Four of these hold a plastic duct round an underwater propeller, so we need 1,600 a year. Each stands in the flow just ahead of the blades and should disturb it as little as possible.

Take the surface of the aluminium nose as zero. The rod leaves it nearly square, and the duct's seat, also square to the rod, is at 35 mm. An M3 × 10 screw comes through the duct along the rod's axis, and 6 mm of it passes the seat. Below the nose's surface there is 15 mm of solid metal to anchor in.

The worst load is 70 N across the rod at the duct's seat, in any direction. The duct does not keep the rod's end from tilting. The rod is always wet with salt water, and must be replaceable if it gets bent.

The rod is a cantilever: 70 N × 35 mm = 2.45 N m at the nose. A 5 mm bar sees 200 MPa there. A 4 mm bar would see 390 MPa, too close to yield for a part that gets knocked. The bar is 316 for salt water, and cold drawn, because annealed 316 yields at about 205 MPa.

The full 5 mm runs on for 6 mm into the nose, so a plain socket takes the bending. Below it an M4 × 0.5 stud, 5.8 mm long, only draws the rod home. Had the stud's 3.3 mm relief stood at the surface, it would see about 700 MPa.

The outer end is flat, with only a 0.1 mm edge break, so that little of its seat on the duct is lost. Its M3 hole is tapped 7.5 mm deep for the 6 mm of screw. The rod is turned from ground bar, then polished and passivated.

The model, in build123d:

```python
"""Rod. z = 0 is the inner end of the full 5 mm, so the nose's surface is at z = 6 and the duct's seat at z = 41."""

from build123d import *

ROD_D = 5
ROD_FREE_L = 35
ROD_SOCKET_L = 6
ROD_EDGE = 0.1  # nearly the whole end face bears on the duct
STUD_D = 4
STUD_L = 5.8
STUD_RELIEF_D, STUD_RELIEF_W = 3.3, 1.3
M3, M3_PITCH = 3, 0.5
ROD_TAP, ROD_DRILL = 7.5, 9
LEAD_IN = 0.5
ROD_L = ROD_FREE_L + ROD_SOCKET_L


def section(*corners):
    """Half section of a turned piece, from its corners: (diameter, z) or (diameter, z, chamfer)."""
    with BuildSketch(Plane.XZ) as sketch:
        Polygon(*[(c[0] / 2, c[1]) for c in corners], align=None)
        for d, z, size in (c for c in corners if len(c) == 3):
            chamfer(sketch.vertices().sort_by_distance((d / 2, z, 0))[0], size)
    return sketch.sketch


def tapped(d, pitch, tap, drill):
    """Half section of a blind tapped hole that runs down from z = 0."""
    core = d - pitch
    return section((0, 0), (d, 0), (d, -tap), (core, -tap), (core, -drill), (0, -drill - 0.18 * core))


def tapped_hole(d, pitch, tap, drill):
    with BuildPart() as hole:
        revolve(tapped(d, pitch, tap, drill), Axis.Z)
    return hole.part


with BuildPart() as rod:
    revolve(section((0, -STUD_L), (STUD_D, -STUD_L, LEAD_IN), (STUD_D, -STUD_RELIEF_W), (STUD_RELIEF_D, -STUD_RELIEF_W),
                    (STUD_RELIEF_D, 0), (ROD_D, 0, ROD_EDGE), (ROD_D, ROD_L, ROD_EDGE), (0, ROD_L)), Axis.Z)
    with Locations((0, 0, ROD_L)):
        add(tapped_hole(M3, M3_PITCH, ROD_TAP, ROD_DRILL), mode=Mode.SUBTRACT)

result = rod.part
```
